An electric motor has to be mounted on the flat plywood wall at the tail of a small aircraft. The motor is too wide to reach its own fixing screws from behind, so an adapter goes between. Yearly need: 3,000.

With the motor's axis as datum:
- The motor is 28 mm across. Its base has four M3 threads, 4 mm deep, on the two diagonals: one pair at radius 8 mm, the other at 9.5 mm.
- The shaft stands 1.5 mm out of the base, with a 4.8 mm clip.
- The wall, 38 x 39 mm, has M3 nuts at x and y = ±12 mm. Their screws have 5.5 mm heads and go in from the motor's side.
- The motor's three leads, 3.5 mm thick and side by side, leave its base 16.5 mm below the axis and run forward through the wall. The wall ends 21 mm below the axis and 18 mm above it, with a notch 12 mm wide and 8 mm deep in the middle of each edge: the lower one for the leads, the upper one for cooling air. Both must stay open.

The propeller pushes the motor toward the wall with 7 N and twists it with up to 0.2 N m. The motor must come off from behind, with its adapter.

Thrust presses everything flat on the wall, so the adapter mainly carries torque: 0.2 N m / 17 mm / 4 = 3 N at each outer screw. Stiffness and flat faces matter more than strength. I cut it by laser from 3 mm 6061-T6 plate.

Four 9 mm arms follow the diagonals, where all eight holes lie; the rest of a full disc would be dead weight, and would block the motor's leads and the cooling air. The outer holes sit on a 34 mm circle. Their screw heads clear the motor by 0.25 mm, so a key passes alongside it.

The motor's screws enter from the wall's side and must not stand proud. Their holes are countersunk to 6.8 mm, which leaves 1.3 mm of straight hole under the cone. The laser can't cut a cone, so these four are drilled.

A 7 mm bore clears the shaft's end and clip. The arms meet a 20 mm hub with 2 mm fillets.

CAD program (OpenSCAD, mm):

```openscad
// Motor cross.

$fn = 96;

cross_t = 3;
cross_pcd = 34;
cross_arm = 9;
cross_hub = 20;
cross_bore = 7;
clear_m3 = 3.4;
countersink_m3 = 6.8;
motor_holes = [[8, 45], [9.5, 135], [8, 225], [9.5, 315]];  // M3 at 16 and 19 mm: radius, angle
cross_holes = [for (a = [45:90:315]) polar(cross_pcd / 2, a)];
fillet_r = 2;
eps = 0.01;

function polar(radius, degrees) = [radius * cos(degrees), radius * sin(degrees)];

motor_screws = [for (hole = motor_holes) polar(hole[0], hole[1])];

module slot(length, width) {
    hull()
        for (x = [-length / 2, length / 2])
            translate([x, 0])
                circle(d = width);
}

module outline() {
    difference() {
        offset(r = -fillet_r)
            offset(delta = fillet_r)
                union() {
                    for (turn = [45, -45])
                        rotate(turn)
                            slot(cross_pcd, cross_arm);
                    circle(d = cross_hub);
                }
        circle(d = cross_bore);
        for (p = cross_holes)
            translate(p)
                circle(d = clear_m3);
    }
}

// Through hole with a 90 degree countersink at z = 0
module countersunk_hole() {
    r = clear_m3 / 2;
    head_r = countersink_m3 / 2;
    rotate_extrude()
        polygon([
            [0, -eps],
            [head_r + eps, -eps],
            [r, head_r - r],
            [r, cross_t + eps],
            [0, cross_t + eps]
        ]);
}

// The motor stands on its upper face; the countersinks lie below
module cross_plate() {
    difference() {
        linear_extrude(height = cross_t)
            outline();
        for (p = motor_screws)
            translate([p[0], p[1], 0])
                countersunk_hole();
    }
}

cross_plate();
```
